One side of a four-wheel sewer robot is driven through this axle: a bevel wheel turns it, and it turns both a road wheel and a spur gear. Positions are in mm outward from the robot's mid-plane.

- Bevel wheel: bore 15, keyway 5 wide, from 25.5 to 41.
- Ball bearings of 20 bore: 46 to 53, and 81.5 to 93.5.
- Spur gear: bore 20, keyway 6 wide, 53 to 66.
- Seal sleeve: bore 20, 93.5 to 109.
- Wheel hub: bore 20, keyway 6 wide, 109 to 129. A washer and a central M8 screw hold it.
- Torque: 17 N m peak, reversing; all of it may reach the wheel.
- Shock: 450 N across the axle at the wheel's middle, 148.
- The outer end stands in sewage.
- Quantity: 200 a year.

The wet end calls for stainless steel, and every seat is round about one axis, so the axle is turned from 303 bar. The keyways are milled afterwards.

The diameter steps from 15 to 20 mm at 41, which gives the bevel wheel a shoulder. A 25 mm collar from 66 to 81.5 separates the spur gear from the outer bearing. The bearing journals are 0.006 mm over size, to hold the inner rings. The wheel seat is 0.02 mm under, so the hub slides on.

The shock gives 450 N x 60.5 mm = 27 N m at the outer bearing, or 35 MPa on 20 mm. The smallest key seat has flanks 2.6 mm high and 7 mm long between its round ends. It carries 17 N m / 7.5 mm = 2.3 kN, or about 125 MPa.

The axle ends at 128.5, half a millimetre inside the hub, so the washer clamps the hub and not the axle.

The part in OpenSCAD (millimetres):

```openscad
// Rear axle.

$fn = 96;

PITCH = 1.25;  // M8, ISO 261, coarse
LEAD = 0.5;  // lead-in chamfer of seats and shaft ends
EDGE = 0.3;  // broken edge
SLIP = 0.04;  // half of it is taken off a seat that slides into its bore
TIGHT = 0.006;  // put on the journal of a bearing's inner ring: k5
KEY_NIP = 0.02;
B6004 = [20, 42, 12];
HUB_X = 109;
HUB_FLOOR = 20;
CHAMBER_IN = 53;
CHAMBER_OUT = 66;
AXLE_D = 20;
AXLE_COLLAR = 25;
AXLE_END = HUB_X + HUB_FLOOR - 0.5;
AXLE_KEY = 6;  // DIN 6885 key
OUTER_BEARING_X = 81.5;
BEVEL_SEAT = 15;
BEVEL_KEY = 5;
BEVEL_IN = 25;
BEVEL_OUT = 41;
GEAR_KEY_L = 12;
WHEEL_KEY_L = 16;
BEVEL_KEY_L = 12;
SLEEVE_X = OUTER_BEARING_X + B6004[2];
eps = 0.01;

AXLE_KEYS = [
    [(CHAMBER_IN + CHAMBER_OUT) / 2, GEAR_KEY_L],
    [HUB_X + HUB_FLOOR / 2, WHEEL_KEY_L]
];
BEVEL_KEY_X = (BEVEL_IN + BEVEL_OUT) / 2;

function key_floor(d, width) = d / 2 - (width + 1) / 2;

// A blind tapped hole, down from the origin.
module tapped(d, depth) {
    translate([0, 0, -depth])
        cylinder(d = d, h = depth + eps);
    translate([0, 0, -depth - 2 * PITCH])
        cylinder(d = d - PITCH, h = depth + 2 * PITCH + eps);
}

// DIN 6885 seat on the +x side of a shaft.
module key_seat(d, width, length, z) {
    w = width - KEY_NIP;
    translate([key_floor(d, width), 0, z])
        rotate([0, 90, 0])
            linear_extrude(d / 2)
                hull()
                    for (side = [-1, 1])
                        translate([side * (length - w) / 2, 0])
                            circle(d = w);
}

// z counts from the middle of the crawler.
module turned_shaft() {
    seat = (BEVEL_SEAT - SLIP / 2) / 2;
    journal = (AXLE_D + TIGHT) / 2;
    collar = AXLE_COLLAR / 2;
    wheel_seat = (AXLE_D - SLIP / 2) / 2;

    rotate_extrude()
        polygon([
            [0, BEVEL_IN],
            [seat - LEAD, BEVEL_IN],
            [seat, BEVEL_IN + LEAD],
            [seat, BEVEL_OUT],
            [journal - LEAD, BEVEL_OUT],
            [journal, BEVEL_OUT + LEAD],
            [journal, CHAMBER_OUT],
            [collar - EDGE, CHAMBER_OUT],
            [collar, CHAMBER_OUT + EDGE],
            [collar, OUTER_BEARING_X - EDGE],
            [collar - EDGE, OUTER_BEARING_X],
            [journal, OUTER_BEARING_X],
            [journal, SLEEVE_X - 0.5],
            [wheel_seat, SLEEVE_X],
            [wheel_seat, AXLE_END - LEAD],
            [wheel_seat - LEAD, AXLE_END],
            [0, AXLE_END]
        ]);
}

difference() {
    turned_shaft();
    translate([0, 0, AXLE_END])
        tapped(8, 19);
    for (key = AXLE_KEYS)
        key_seat(AXLE_D, AXLE_KEY, key[1], key[0]);
    key_seat(BEVEL_SEAT, BEVEL_KEY, BEVEL_KEY_L, BEVEL_KEY_X);
}
```
